- Job: keep the two hub plates of a spraying drone parallel and exactly 36 mm apart, face to face.
- Each plate is 3 mm phenolic laminate with a 3.4 mm hole on the post's axis. Both plates have to come off separately for repair.
- Load: the landing legs push up on the lower plate close by. Allow 350 N of compression per post in a hard landing.
- Vibration from six rotors; damp and some chemical mist.
- Needed: 1,600 a year.

Length is the only close size, so this is a bar-turned part with both ends faced square to 36 mm. Separate removal of the plates means a thread at each end, not one long bolt. M3 suits the 3.4 mm holes. An 8 mm screw through a 3 mm plate reaches 5 mm into the 8 mm of thread. The rotors' vibration could work so short a screw loose, so each one is set with medium threadlocker, which still gives way to a hand key when a plate has to come off.

The diameter follows from the laminate, which is softer than the metal. An 8 mm post with 0.4 mm chamfers bears on a ring 7.2 mm outside and 3.4 mm inside, 32 mm². At 350 N that is 11 MPa, safe for phenolic. The post itself sees 350 / 43 = 8 MPa at the threads, so 6061-T6 is ample and light.

The 2.5 mm tapping hole runs right through, which saves a little mass and lets the anodising bath drain.

The part in build123d (millimetres):

```python
"""Post."""

from build123d import *

HUB_GAP = 36
POST_D = 8
POST_TAP = 8
POST_EDGE = 0.4


def figure(points, plane=Plane.XY):
    """A closed figure through points; on Plane.XZ it is the half section of a round piece."""
    with BuildSketch(plane) as sketch:
        with BuildLine():
            Polyline(*points, close=True)
        make_face()
    return sketch.sketch


def turned(*points):
    """A round piece about z from its half section, as (diameter, z)."""
    with BuildPart() as piece:
        revolve(figure([(d / 2, z) for d, z in points], Plane.XZ), Axis.Z)
    return piece.part


edge = POST_EDGE

result = turned((3, 0), (POST_D - 2 * edge, 0), (POST_D, edge), (POST_D, HUB_GAP - edge), (POST_D - 2 * edge, HUB_GAP), (3, HUB_GAP),
              (3, HUB_GAP - POST_TAP), (2.5, HUB_GAP - POST_TAP), (2.5, POST_TAP), (3, POST_TAP))
```
